- Driven wheel of a small quadcopter's rotor; it also passes the rotor's lift to a bearing.
- Mates with a brass pinion: 11 teeth, module 0.4, 20°, profile shift +0.35, axis 14.4 mm away.
- Datum: the rotor shaft's lower end, z = 0. The pinion's teeth span z = −0.2 to 4.6.
- The shaft is knurled from there to a shoulder at z = 4.8, mean diameter 2.4 mm.
- The bearing's face is at z = 5; only its inner ring, 4.3 mm across, may be touched. The 0.2 mm between is end float.
- A cover leaves 13 mm of radius and 0.8 mm below the shaft's end.
- Torque 28 mN m in a hover, 42 at most; 4,900 to 5,950 rpm; lift up to 2.6 N.
- No lubricant, some dust.
- 200,000 a year.

At 14.4 mm centres and module 0.4 the pair has 72 teeth, which leaves 61 for this wheel. Its shift of −0.35 balances the pinion's and keeps the centres standard. The teeth are thinned by 0.11 mm for backlash.

Acetal runs dry against brass and moulds accurately at this size. The face is 4 mm wide and stays within the pinion's length through the end float. Peak tooth force is 42 / 12.2 = 3.4 N.

A solid disc would sink and pull the teeth out of round, so a 1.4 mm web with six 4 mm holes joins the rim to a 6.4 mm hub. The hub rises in a cone to z = 4.8, where it is 4.3 mm across: it meets the shaft's shoulder and, under lift, only the bearing's inner ring. The 2.32 mm bore is 0.08 mm tight on the knurl.

CAD program (FreeCAD, mm):

```python
"""Main gear."""

import math
import FreeCAD as App
import Part
from FreeCAD import Vector

MODULE = 0.4
GEAR_TEETH = 61
SHIFT = 0.35
GEAR_THINNING = 0.11
GEAR_Z, GEAR_FACE, GEAR_WEB, GEAR_HUB, GEAR_RIM, GEAR_BORE = 121, 4, 1.4, 6.4, 20.4, 2.32
FRAME_Z = 126
BEARING_RING = 4.3
SHAFT_Z = GEAR_Z
END_FLOAT = 0.2  # the gear stops on the shaft's shoulder, so that neither the press nor heat loads the balls
KNURL_LENGTH = FRAME_Z - END_FLOAT - SHAFT_Z


def slope(degrees):
    return math.tan(math.radians(degrees))


def polar(radius, degrees):
    return Vector(radius * math.cos(math.radians(degrees)), radius * math.sin(math.radians(degrees)), 0)


def seat(mouth, floor, d, lead=0.25):
    """A straight bore that fits, with a lead-in."""
    bore = Part.makeCylinder(d / 2, mouth - lead - floor, Vector(0, 0, floor))
    return bore.fuse(Part.makeCone(d / 2, d / 2 + lead, lead, Vector(0, 0, mouth - lead)))


def spur(teeth, shift, thinning):
    """An involute wheel of 20 degrees, with a tooth on +x."""
    pitch = MODULE * teeth / 2
    base, tip, root = pitch * math.cos(math.radians(20)), pitch + MODULE * (1 + shift), pitch - MODULE * (1.25 - shift)
    involute = lambda r: math.tan(a := math.acos(min(base / r, 1))) - a
    half = lambda r: math.degrees((MODULE * (math.pi / 2 + 2 * shift * slope(20)) - thinning) / (2 * pitch) + involute(pitch) - involute(r))
    radii, edges = (root, (max(root, base) + tip) / 2, tip), []
    for k in range(teeth):
        a = 360 * k / teeth
        up, down = [polar(r, a - half(r)) for r in radii], [polar(r, a + half(r)) for r in radii[::-1]]
        edges += [Part.Arc(*up).toShape(), Part.LineSegment(up[-1], down[0]).toShape(), Part.Arc(*down).toShape(),
                  Part.LineSegment(down[-1], polar(root, a + 360 / teeth - half(root))).toShape()]
    return Part.Face(Part.Wire(edges))


nose = KNURL_LENGTH
gear = spur(GEAR_TEETH, -SHIFT, GEAR_THINNING).extrude(Vector(0, 0, GEAR_FACE))

depth = (GEAR_FACE - GEAR_WEB) / 2
for z in (0, GEAR_FACE - depth):
    ring = Part.makeCylinder(GEAR_RIM / 2, depth, Vector(0, 0, z))
    ring = ring.cut(Part.makeCylinder(GEAR_HUB / 2, depth, Vector(0, 0, z)))
    gear = gear.cut(ring)

# in flight the nose bears on the lower bearing's inner ring
gear = gear.fuse(Part.makeCone(GEAR_HUB / 2, BEARING_RING / 2, nose - GEAR_FACE, Vector(0, 0, GEAR_FACE))).removeSplitter()
gear = gear.cut(seat(nose, 0, GEAR_BORE, 0.1))
for k in range(6):
    gear = gear.cut(Part.makeCylinder(2, GEAR_FACE, polar((GEAR_RIM + GEAR_HUB) / 4, 60 * k)))

result = gear.removeSplitter()
Part.show(result)
```
